The operator works each ring switch of an indoor switchgear lineup through a fascia over its drive, 1,200 a year, which must pull straight off forward. In mm, X right and Y up from the switch shaft, Z forward from the front wall, wall pilots for 4.2 screws lie at X±127.5 Y−204.5/176, and side flanges stand 1.9 proud beyond X±159.5; at Z122 the face takes a 44 position disc at the shaft, read at 90°, 150° and 270°, 34 lever ports at X100 Y±115, a lamp unit (cut-out 68 × 30) at Y−57 and 3 mm hinge pegs, 7 long, at X159.5 Y−188/−7/83/149. Padlock eyes, 3 × 28, pass at X124 Y115 and X102 Y−60, a shutter finger at X104–106 Y−74 to −41, an 8 wide door bolt through the bottom at X0 out to Z83, and wires through the top at X−100 out to Z80.

This is a deep open box with many holes, bosses and tabs, so I mould it in one piece from flame-retardant PC-ABS with 2.5 mm walls. It is 122 mm deep and has 1° of draft, so it narrows by 2.1 mm a side, from 367 × 363 mm at the rim.

The door bolt and the wires cross its rim, so their notches are open toward the wall and the fascia pulls off without undoing either. The bolt's notch is 84 mm deep and tapers from 12 to 9 mm, which guides it over the 8 mm bolt. The rim also steps back 1.9 mm over the side flanges.

A 2.5 mm wall is too thin to hold 7 mm hinge pegs, so bosses behind it deepen their holes to 8 mm. The disc has 0.75 mm of clearance all round, and three grooves 0.5 mm deep stand for busbar (90°), earth (150°) and cable (270°). The disc's mark joins busbar and cable when the switch is closed, points to earth when it is earthed, and to no groove when it is open. Four tabs outside the rim take the screws. Two 4 mm holes are for a label.

CAD program (build123d, mm):

```python
"""Switch fascia, drawn about the switch shaft with its face on z = 0; the front wall lies at z = -121.9."""

import math
from build123d import *

WALL = 1.9
PLATE = 3.04
LINK = 4.76
CLEAR = {3: 3.4, 4: 4.5, 5: 5.5, 6: 6.6, 8: 9, 10: 11, 12: 13.5}
BAY = 375
MID = BAY / 2
FRAME_Y, FACE_Y = 20, -100  # fronts of the side sheets, and of covers and fascias
SIDE_FLANGE = 28
WALL_Y = FRAME_Y + WALL
COVER_W = 367
FASCIA_V, FASCIA_WALL, FASCIA_DRAFT, INNER_BLEND = (-198.5, 164.5), 2.5, 1, 0.8
FASCIA_TAB_U, FASCIA_TAB_VS = 127.5, (-204.5, 176)
SPINDLE_U, SPINDLE_V = 100, 115
DISC_D = 44
PORT_D = 34
LAMPS_V = -57
LAMPS_CUTOUT = (68, 30)
LABEL_HOLES = [(-158, -158.5), (-118, -158.5)]
EARTH_GUARD_V, SWITCH_GUARD_V = (79, 153), (-192, -3)
HINGE_H = 8
HINGE_PEG_U = 159.5
HINGE_PEG = (3, 7)
EYES, EYE_H = [(124, 115), (102, -60)], 28
STEP = 60  # degrees between closed, open and earthed
EARTHED = 90 + STEP  # direction of the switch's blades, and of the disc's mark, when earthed
FRONT_AT = 72
SHUTTER_TRAVEL = (0, 12.5)
SHUTTER_FINGER_U = 104.1
SHUTTER_FINGER_V = (-74, -53.5)
RISER_U = -100
WAYS = {"+x": Vector(1, 0, 0), "-x": Vector(-1, 0, 0), "+y": Vector(0, 1, 0), "-y": Vector(0, -1, 0), "+z": Vector(0, 0, 1), "-z": Vector(0, 0, -1)}
CUT = Mode.SUBTRACT


def facing(point, way):
    """The plane at point whose normal is way; its x lies along x, or along y if way does."""
    return Plane(origin=point, x_dir=(0, 1, 0) if way[1] == "x" else (1, 0, 0), z_dir=WAYS[way])


def at(point, way="+z", turn=0):
    return facing(point, way).location * Rot(0, 0, turn)


def middle(span):
    return (span[0] + span[1]) / 2


def size(span):
    return span[1] - span[0]


def block(xs, ys, zs, mode=Mode.ADD):
    with Locations((middle(xs), middle(ys), middle(zs))):
        Box(abs(size(xs)), abs(size(ys)), abs(size(zs)), mode=mode)


def holes(points, axis, d, reach=4):
    """Holes along x, y or z that reach to both sides of the points."""
    with Locations(*[at(p, "+" + axis) for p in points]):
        Hole(d / 2, reach)


def pad(plane, sketch, start, end, mode=Mode.ADD):
    extrude(plane.offset(start) * sketch, amount=end - start, dir=plane.z_dir, mode=mode)


def oblong(w, h, r=0):
    with BuildSketch() as outline:
        RectangleRounded(w, h, r) if r else Rectangle(w, h)
    return outline.sketch


def cutouts(points, axis, w, h, r=0, reach=4):
    for point in points:
        pad(facing(point, "+" + axis), oblong(w, h, r), -reach, reach, CUT)


def drafted(plane, w, h, r, depth, draft=1, mode=Mode.ADD, blend=0):
    """A rounded block that stands on the plane and narrows by its draft; blend rounds its far edge."""
    lean = depth * math.tan(math.radians(draft))
    with BuildPart(mode=Mode.PRIVATE) as body:
        loft([plane * oblong(w, h, r), plane.offset(depth) * oblong(w - 2 * lean, h - 2 * lean, r)], ruled=True)
        if blend:
            fillet(body.edges().group_by(Axis(plane.origin, plane.z_dir))[-1], blend)
    add(body.part, mode=mode)


def outline(points, r=0):
    with BuildSketch() as shape:
        area = sum(a[0] * b[1] - a[1] * b[0] for a, b in zip(points, [*points[1:], points[0]]))
        Polygon(*(points if area > 0 else points[::-1]), align=None)
        if r:
            fillet(shape.vertices(), r)
    return shape.sketch


def turned(profile, place=Location(), mode=Mode.ADD):
    """Revolves (radius, height) points about the z of place."""
    revolve(place * (Plane.XZ * outline(profile)), Axis.Z.located(place), mode=mode)


SPINDLES = [(SPINDLE_U, SPINDLE_V), (SPINDLE_U, -SPINDLE_V)]  # earthing, switching
FASCIA_TABS = [(s * FASCIA_TAB_U, v) for s in (-1, 1) for v in FASCIA_TAB_VS]
FASCIA_DEPTH = WALL_Y - FACE_Y
HINGE_VS = [v for span in (EARTH_GUARD_V, SWITCH_GUARD_V) for v in (span[0] + HINGE_H / 2, span[1] - HINGE_H / 2)]


def rim_notches(mode):
    for side in (-1, 1):  # the rim steps over the side sheets' flanges
        block((side * (MID - SIDE_FLANGE - 1), side * BAY), (-BAY, BAY), (-FASCIA_DEPTH, WALL - FASCIA_DEPTH), mode)
    slot = outline([(-13, 0), (13, 0), (10, 95), (-10, 95)])  # passes the wires to the low voltage room
    pad(facing((RISER_U, FASCIA_V[1], -FASCIA_DEPTH), "-y"), slot, 0, 3 * FASCIA_WALL, mode)


def fascia_shell():
    rim = Plane(origin=(0, middle(FASCIA_V), -FASCIA_DEPTH))
    drafted(rim, COVER_W, size(FASCIA_V), 4, FASCIA_DEPTH, FASCIA_DRAFT, blend=FASCIA_WALL)
    for u, v in FASCIA_TABS:
        edge = FASCIA_V[v > 0]
        span = sorted((edge - math.copysign(2, v), v + math.copysign(6, v)))
        drafted(Plane(origin=(u, middle(span), -FASCIA_DEPTH)), 24, size(span), 1, FASCIA_WALL)
    drafted(rim, COVER_W - 2 * FASCIA_WALL, size(FASCIA_V) - 2 * FASCIA_WALL, 1.5, FASCIA_DEPTH - FASCIA_WALL, FASCIA_DRAFT, CUT, INNER_BLEND)
    rim_notches(CUT)
    holes([(u, v, -FASCIA_DEPTH) for u, v in FASCIA_TABS], "z", CLEAR[4])


def bolt_notch(u, width, depth, mode):  # passes a bolt, and lets the fascia be drawn off it
    slot = outline([(-width / 2 - 2, 0), (width / 2 + 2, 0), (width / 2 + 0.5, depth), (-width / 2 - 0.5, depth)])
    pad(Plane(origin=(u, FASCIA_V[0], -FASCIA_DEPTH), x_dir=(1, 0, 0), z_dir=(0, -1, 0)), slot, -3 * FASCIA_WALL, 0, mode)


DOOR_BOLT_NOTCH = (0, 8, FRONT_AT + 2 * PLATE + LINK + 1)


def drive_openings():
    holes([(0, 0, 0)], "z", DISC_D + 1.5)
    holes([(u, v, 0) for u, v in SPINDLES], "z", PORT_D + 0.3)
    holes([(u, v, 0) for u, v in LABEL_HOLES], "z", 4)
    cutouts([(u, v, 0) for u, v in EYES], "z", 5, EYE_H + 2, 1)
    for v in HINGE_VS:
        turned([(0, -FASCIA_WALL), (3.2, -FASCIA_WALL), (3.1, -8), (0, -8)], Pos(HINGE_PEG_U, v))
    holes([(HINGE_PEG_U, v, 0) for v in HINGE_VS], "z", HINGE_PEG[0] + 0.05, 9)
    for angle in (90, EARTHED, 270):  # ticks that the disc is read by: busbar, earth, cable
        pad(Plane.XY, Rot(0, 0, angle) * Pos(DISC_D / 2 + 9, 0) * oblong(14, 4), -0.5, 0, CUT)
    bolt_notch(*DOOR_BOLT_NOTCH, CUT)


with BuildPart() as fascia:
    fascia_shell()
    drive_openings()
    cutouts([(0, LAMPS_V, 0)], "z", *LAMPS_CUTOUT)
    slot = (SHUTTER_FINGER_V[0] - 1, SHUTTER_FINGER_V[1] + SHUTTER_TRAVEL[1] + 1)  # passes the motor shutter's finger, beside the padlock eye
    cutouts([(SHUTTER_FINGER_U + WALL / 2, middle(slot), 0)], "z", 4, size(slot), 1)

result = fascia.part
```
